- Keeps each of a pool robot's four wheels from sliding off its axle. The same part has to fit front and rear.
- Datum: the end face of the axle, on which the part is clamped by one central screw of 3.9 mm with a 7.4 mm head.
- Front: fixed round axle, 23.3 mm across. On it sits a fixed bush, 29 mm across at its foot and 28.5 mm near its end, which lies 0.1 mm below the datum; the part keeps this bush on too. The wheel's hub turns round the bush at 26 rpm, with a bore of 28.8 mm; the hub's face lies 0.3 mm below the datum. A cover lies 7 mm above the datum, and the screw head needs 3.2 mm of that.
- Rear: hexagonal axle, 20 mm across flats, in a wheel bore of 20.2 mm. The wheel turns with it. A cap of 37.8 mm inside diameter surrounds the part.
- Side load from the wheel: about 40 N.
- Wet, with grit.
- 240,000 a year.

At the front the hub turns against this piece, at the rear it only has to hold. The front decides the material: acetal, which slides on a wet plastic hub without grease.

A plain disc does both jobs. At 34 mm across it overlaps the front hub's bore by 2.6 mm all round and still fits inside the rear cap with almost 2 mm to spare. At 2.5 mm thick, with the screw head on top, it reaches 5.7 mm, which leaves 1.3 mm under the front cover.

The hole is 4.4 mm, with a small lead-in. The outer edge of the top is bevelled. With no key and no angular position, the disc can't be fitted the wrong way round its axis.

It comes from a simple two-plate mould, gated on the rim, so that no gate mark lies on the face that rubs.

CAD program (CadQuery, mm):

```python
"""Retaining plate."""

import cadquery as cq

WALL = 2.5
BIG_CLEAR = 4.4
BUSH_D = 29


def turned(profile):
    """Revolves a profile of (radius, height) about z."""
    return cq.Workplane("XZ").polyline(profile).close().revolve(360, (0, 0), (0, 1))


def hole(d, mouth, bottom, lead=0.4):
    """A straight hole with a lead-in at its mouth."""
    return turned([(0, mouth), (d / 2 + lead, mouth), (d / 2, mouth - lead), (d / 2, bottom), (0, bottom)])


def make_retaining_plate():
    plate = turned([(0, 0), (BUSH_D / 2 + 2.5, 0), (BUSH_D / 2 + 2.4, 2), (BUSH_D / 2 + 1.9, WALL), (0, WALL)])
    return plate.cut(hole(BIG_CLEAR, WALL, 0, lead=0.2))


result = make_retaining_plate()
```
